The foot of a desk monitor is a bare steel plate. This part covers it and makes the surface that people see and put things on. Positions are (across, back) from the middle of the plate's front edge, in mm.

- Plate: six-sided with a bowed back, 260 wide and 235 deep, 4 thick, underside 5 above the desk.
- It has 4 mm holes, reached from below, at (±45, 14.5), (±100, 106.5) and (±80, 191.5).
- A steel frame, 100 wide, stands on the plate from 199.5 to 212.5 back. Behind it, a cast foot 76 wide narrows to 54 at 230 back.
- The column's covers hide that area: 144 wide, from 194 back to 234 in the middle and 219 at the sides. Their lower edge is 17.3 above the desk.
- Whole base: 300 x 270 at most.
- The plate's edge must not show. Cups, phones and hands rest on top.
- 50,000 a year.

The shell hangs over the plate like a lid. It is an ABS moulding with 2 mm walls, 267 x 242 mm, which leaves about 1.5 mm round the plate. Its sides run from 17 mm above the desk down to 3 mm, 2 mm below the plate's underside, so the steel edge is hidden. The top stays 0.3 mm under the column's covers.

Between the shell's top and the plate are 6 mm of air, and a wide 2 mm skin would sag under a hand. Three ribs, 170 mm long and 60 mm apart, stand on the plate and carry the load down.

Six bosses also stand on it, over the plate's holes. Each has a tapered pilot hole of 2.2 to 2.4 mm for a 3 mm tapping screw from below, so no screw shows.

The opening for the column clears the frame by 0.5 mm and the cast foot by 1 mm, and stays under the column's covers. The sides slope by 2° so that the shell leaves its mould.

CAD program (CadQuery, mm):

```python
"""Base shell. y = 0 lies 86.5 mm behind the plate's front edge, z = 0 on the desk."""

import cadquery as cq

SIDES = (-1, 1)
WALL = 2
BASE_FRONT, BASE_BACK = -90, 152.5
BASE_CORNERS = [(91, BASE_FRONT), (135, 79.5), (68, 143.5)]
BASE_RIM, BASE_TOP, FOOT_H, BASE_T = 3, 17, 5, 4
SOLE_Z = FOOT_H + BASE_T
BASE_SCREWS = [(s * x, y) for s in SIDES for x, y in ((45, -72), (100, 20), (80, 105))]
COLUMN_Y = 107.5
FRAME_W = 100
FRAME_D = 13
FRAME_T = 2
FRAME_Y = 5.5
WEB_Y = FRAME_Y + FRAME_T
FOOT_W = 76
FOOT_BACK = 36


def mirrored(points):
    """A symmetric outline from its right half."""
    return [*points, *((-x, y) for x, y in reversed(points) if x)]


def foot_outline(room=0):
    return mirrored([(FOOT_W / 2 + room, WEB_Y), (FOOT_W / 2 + room, 20 + room), (27 + room, FOOT_BACK + room)])


def base_outline(inset=0):
    corners = mirrored(BASE_CORNERS)
    outline = (
        cq.Workplane("XY", origin=(0, 0, BASE_RIM))
        .moveTo(*corners[0])
        .lineTo(*corners[1])
        .lineTo(*corners[2])
        .threePointArc((0, BASE_BACK), corners[3])
        .lineTo(*corners[4])
        .lineTo(*corners[5])
        .close()
        .val()
    )
    outline = outline.fillet2D(14, outline.Vertices())
    return outline.offset2D(-inset)[0] if inset else outline


def base_body(inset):
    return (
        cq.Workplane("XY", origin=(0, 0, BASE_RIM))
        .add(base_outline(inset))
        .toPending()
        .extrude(BASE_TOP - BASE_RIM - inset, taper=2)
        .faces(">Z")
        .edges()
        .fillet(1)
    )


def screw_cones(bottom, top, height):
    cone = cq.Solid.makeCone(bottom, top, height)
    return (
        cq.Workplane("XY", origin=(0, 0, SOLE_Z))
        .pushPoints(BASE_SCREWS)
        .eachpoint(lambda loc: cone.moved(loc), True)
    )


under = BASE_TOP - WALL

# ribs and bosses that stand on the plate
ribs = (
    cq.Workplane("XY", origin=(0, 25, under))
    .rarray(1, 60, 1, 3)
    .rect(170, 1.2)
    .extrude(SOLE_Z - under, taper=0.6)
)
bosses = screw_cones(3, 3.1, under - SOLE_Z)
pilots = screw_cones(1.2, 1.1, under - SOLE_Z + 0.5)

# hole for the column's frame and foot
column_hole = (
    cq.Workplane("XY", origin=(0, COLUMN_Y, under))
    .polyline(foot_outline(1))
    .close()
    .extrude(WALL)
    .moveTo(0, FRAME_Y + FRAME_D / 2)
    .rect(FRAME_W + 1, FRAME_D + 1)
    .extrude(WALL)
)

result = (
    base_body(0)
    .cut(base_body(WALL))
    .union(ribs)
    .union(bosses)
    .cut(pilots)
    .cut(column_hole)
)
```
